Each wheel of a toy robot has a closed gearbox in two halves; this is the outer half. Datum: X to the rear from the axle, Y upright, Z outwards from the robot's middle.

- Inner half: seam at Z 12.4, its outline a band round circles of radius 14.8 at the axle and 12.4 at X 46.4; thread-forming screws 2.6 x 8 at (32, ±12) and (-17.4, 0), spigots 4.2 mm across.
- Gears on 2 mm pins at X 38.3, 28.2 and 15.1; gear tops at Z 11.5, 16.5 and 22.5, pin ends at Z 14.4, 20 and 25.5.
- On the 4 mm axle: a gear of radius 12.5 up to Z 21, a clutch of radius 7.2 up to Z 27.
- Bushes 6.4 mm across, 3.4 long, with 0.8 mm flanges.
- Motor 20.1 x 15.1 x 25 mm, narrow along X, shaft at X 48.4, face at Z 14. Its boss, 6.1 mm across and 1.6 high, and its pinion, 6.14 mm across, enter the gearbox. It is held by a screw 2.6 x 8 with a washer 9 mm across.
- The body's side wall, Z 46.2 to 48, has an 11.1 mm opening round the axle.
- Wheel hub from Z 62; load 6 N at Z 67.5.
- Room: Y ±15.4, X up to 66.
- 100,000 a year.

The wheel's load would sit 36 mm beyond a bush next to the clutch. So the case grows a hollow nose, 11.4 mm across at its root, which passes through the body's wall and ends at Z 60.9. Bushes sit at both ends of its bore, and the outer one's flange ends 6 mm from the load. At the wall the nose bends under 6 × 19.5 = 117 N mm; its section of about 115 mm³ sees 1 MPa.

That is little for ABS, which moulds the nose, pin seats and motor bed in one shot, parted at the seam. The roof and the motor's floor are 1.6 mm thick, the sides 1.5, the motor's sleeve 1.3 at its mouth and the nose 2.1 at its end. The outside follows the gears in steps, so the motor can stand beside the higher clutch.

A sleeve 10 mm deep grips the motor's flats against turning. Behind it a post rises to the motor's rear, Z 39, for a screw and washer that hold it in. A rib across the nose's root stops against the inside of the body's wall.

The part in build123d (millimetres):

```python
"""Outer drive case."""

import math
from build123d import *

WALL, CASE_WALL, DRAFT, PLAY = 1.8, 1.6, 0.75, 0.2
PILOT = 2.05
CLEAR = 2.9
BOSS = 5.6
GRIP = 2
HUB_IN = 62
TAIL_X = 48
MODULE = 0.5
PIN_D = 2
PINION_SHIFT, WHEEL_SHIFT = 0.3, -0.1
MOTOR_TEETH = 10
CLUTCH_TEETH = 48
COMPOUNDS = [(30, 10, 2.5, 4), (30, 12, 3, 5.3), (40, 12, 3, 6.5)]  # teeth and widths of wheel and pinion
MOTOR_D = 20.1
MOTOR_FLATS = 15.1
MOTOR_L = 25


def centres(pinion, wheel, module=MODULE):
    return module * ((pinion + wheel) / 2 + PINION_SHIFT + WHEEL_SHIFT)


def polar(radius, degrees, centre=(0, 0)):
    return (centre[0] + radius * math.cos(math.radians(degrees)), centre[1] + radius * math.sin(math.radians(degrees)))


GEAR_X = [centres(COMPOUNDS[2][1], CLUTCH_TEETH)]
GEAR_X.insert(0, GEAR_X[0] + centres(COMPOUNDS[1][1], COMPOUNDS[2][0]))
GEAR_X.insert(0, GEAR_X[0] + centres(COMPOUNDS[0][1], COMPOUNDS[1][0]))
MOTOR_X = GEAR_X[0] + centres(MOTOR_TEETH, COMPOUNDS[0][0])
GEAR_Z, PIN_Z, PIN_L = [5, 8.2, 13], [2.4, 4, 9.5], [12, 16, 16]
CASE_SEAM = 12.4
MOTOR_Z = 14
CASE_TOP = 29.6
BUSH_D, BUSH_L, BUSH_FLANGE, BUSH_Z = 6.4, 3.4, 0.8, (5, 27.9)
NOSE_D, NOSE_Z = 11.4, HUB_IN - BUSH_FLANGE - 0.3  # the case reaches into the wheel and holds a bush next to the hub
CASE_SCREWS = [(32, 12), (32, -12), (-17.4, 0)]
MOTOR_POST_X = MOTOR_X + MOTOR_FLATS / 2 + 3


def tan(degrees):
    return math.tan(math.radians(degrees))


def peg(x, y, z0, z1, d, draft=DRAFT):
    """A round boss or core pin, d across at z0 and thinner towards z1."""
    plane, long = Plane((x, y, z0), x_dir=(0.6, 0.8, 0), z_dir=(0, 0, z1 - z0)), abs(z1 - z0)
    return Solid.make_cone(d / 2, d / 2 - long * tan(draft), long, plane) if draft else Solid.make_cylinder(d / 2, long, plane)


def rib(x0, x1, y0, y1, z0, z1, draft=DRAFT):
    """A block of this size at z0, drafted towards z1."""
    (x0, x1), (y0, y1), less = sorted((x0, x1)), sorted((y0, y1)), abs(z1 - z0) * tan(draft)
    way = math.copysign(1, z1 - z0)
    corner = Plane((x0, y1 if way > 0 else y0, z0), x_dir=(1, 0, 0), z_dir=(0, -way, 0))
    return Solid.make_wedge(x1 - x0, abs(z1 - z0), y1 - y0, less, less, x1 - x0 - less, y1 - y0 - less, corner)


def drafted(outline, z0, z1, draft=DRAFT):
    """A solid from outline(inset) at z0, drafted towards z1."""
    return Solid.make_loft([Pos(0, 0, z0) * outline(0), Pos(0, 0, z1) * outline(abs(z1 - z0) * tan(draft))], ruled=True)


def wrap(circles, inset=0):
    """The outline of a band round circles (x, y, radius), listed anticlockwise."""
    normals = []
    for a, b in zip(circles, circles[1:] + circles[:1]):
        normals.append(math.degrees(math.atan2(b[1] - a[1], b[0] - a[0]) - math.acos((a[2] - b[2]) / math.dist(a[:2], b[:2]))))
    edges = []
    for k, (a, b) in enumerate(zip(circles, circles[1:] + circles[:1])):
        turn = (normals[k] - normals[k - 1]) % 360
        edges.append(Edge.make_three_point_arc(*(polar(a[2] - inset, normals[k - 1] + turn * f, a) for f in (0, 0.5, 1))))
        edges.append(Edge.make_line(polar(a[2] - inset, normals[k], a), polar(b[2] - inset, normals[k], b)))
    return Wire(edges)


def lobe(circles, z0, z1, inset=0, draft=DRAFT):
    """A drafted solid round circles."""
    return drafted(lambda less: wrap(circles, inset + less), z0, z1, draft)


def turned(*points):
    """A profile of (radius, z) revolved about Z."""
    return Solid.revolve(Face(Wire.make_polygon([(r, 0, z) for r, z in points])), 360, Axis.Z)


def pilot(x, y, z0, z1):
    """The cored hole for a screw that enters at z0, with its lead-in."""
    way, deep = math.copysign(1, z1 - z0), abs(z1 - z0)
    return Pos(x, y, z0) * turned((0, -way * 0.01), (PILOT / 2 + 0.3, -way * 0.01), (PILOT / 2 + 0.03, way * 0.4), (PILOT / 2 + 0.03 - deep * tan(0.55), way * deep), (0, way * deep))


def column(x, y, z0, z1, d):
    """A drafted column that ends d across at z1."""
    return peg(x, y, z0, z1, d + 2 * abs(z1 - z0) * tan(DRAFT))


def cut(*tools):
    add(list(tools), mode=Mode.SUBTRACT)


CASE_PLAN = [(0, 0, 14.8), (MOTOR_X - 2, 0, 12.4)]
CASE_DOME = [(0, 0, 14.8), (GEAR_X[2], 0, 12.9), (GEAR_X[1], 0, 6.1), (GEAR_X[2], 0, 12.9)]


def pin_seat(x, y, z0, z1):
    return Pos(x, y, z0) * turned((0, 0), (PIN_D / 2 + 0.3, 0), (PIN_D / 2 + 0.01, math.copysign(0.4, z1 - z0)), (PIN_D / 2 + 0.01, z1 - z0), (0, z1 - z0))


def can(out, z0, z1, draft=0):
    """The section of a 130 motor with its flats towards X."""
    return peg(0, 0, z0, z1, MOTOR_D + 2 * out, draft) & rib(-MOTOR_FLATS / 2 - out, MOTOR_FLATS / 2 + out, -20, 20, z0, z1, draft or 1e-6)


def nose_bore():
    """The seats of two bushes, and the drafted way between them."""
    r, grip, deep = BUSH_D / 2 - 0.03, BUSH_L - 0.45, BUSH_L + 0.3
    inner, outer = BUSH_Z[1], NOSE_Z
    return turned((0, inner), (r, inner), (r, inner + grip), (r - 0.02, inner + deep), (r - 0.35, inner + deep), (r - 0.05, outer - deep), (r, outer - grip), (r, outer), (0, outer))


ceiling, motor = CASE_TOP - CASE_WALL, Pos(MOTOR_X, 0, 0)
tops = [z + wheel + pinion + PLAY for z, (_, _, wheel, pinion) in zip(GEAR_Z, COMPOUNDS)]
with BuildPart() as case:
    add([lobe(CASE_PLAN, CASE_SEAM, MOTOR_Z), lobe(CASE_DOME, CASE_SEAM, CASE_TOP, 0.1), motor * can(1.62, CASE_SEAM, MOTOR_Z + 10, DRAFT), peg(0, 0, CASE_TOP - 0.5, NOSE_Z, NOSE_D)])
    add(rib(-0.9, 0.9, -NOSE_D / 2 - 2.4, NOSE_D / 2 + 2.4, CASE_TOP - 0.5, TAIL_X - WALL - 0.45))  # its ends stop against the inside of the body's side wall
    add([peg(x, y, CASE_SEAM, CASE_SEAM + 1 + GRIP, BOSS + 0.8, 0) for x, y in CASE_SCREWS] + [peg(GEAR_X[0], 0, MOTOR_Z - 0.5, MOTOR_Z + 2, 4.4, 0), column(MOTOR_POST_X, 0, CASE_SEAM, MOTOR_Z + MOTOR_L, BOSS - 0.4)])
    cut(lobe(CASE_DOME, CASE_SEAM, ceiling, CASE_WALL), motor * can(0.17, MOTOR_Z + 10, MOTOR_Z, 0.55))
    add([column(x, 0, ceiling + 0.5, z, 4.4) for x, z in zip(GEAR_X[1:], tops[1:])] + [peg(GEAR_X[0], 0, CASE_SEAM + 0.5, tops[0], 4.4, 0), peg(0, 0, ceiling + 0.5, BUSH_Z[1], BUSH_D + 3.2, 0)])
    cut(*[pin_seat(x, 0, z, foot + long + 0.2) for x, z, foot, long in zip(GEAR_X, tops, PIN_Z, PIN_L)], nose_bore(), peg(MOTOR_X, 0, CASE_SEAM, MOTOR_Z, 6.3, 0),
        *[peg(x, y, CASE_SEAM, CASE_SEAM + 1.05, 4.35, 0) + peg(x, y, CASE_SEAM, MOTOR_Z + 3, CLEAR, 0) for x, y in CASE_SCREWS],
        pilot(MOTOR_POST_X, 0, MOTOR_Z + MOTOR_L, MOTOR_Z + MOTOR_L - 10), peg(MOTOR_POST_X, 0, CASE_SEAM, MOTOR_Z + MOTOR_L - 11.5, 2.7), peg(GEAR_X[1], 0, CASE_TOP, PIN_Z[1] + PIN_L[1] + 1.6, 2.2))

result = case.part
```
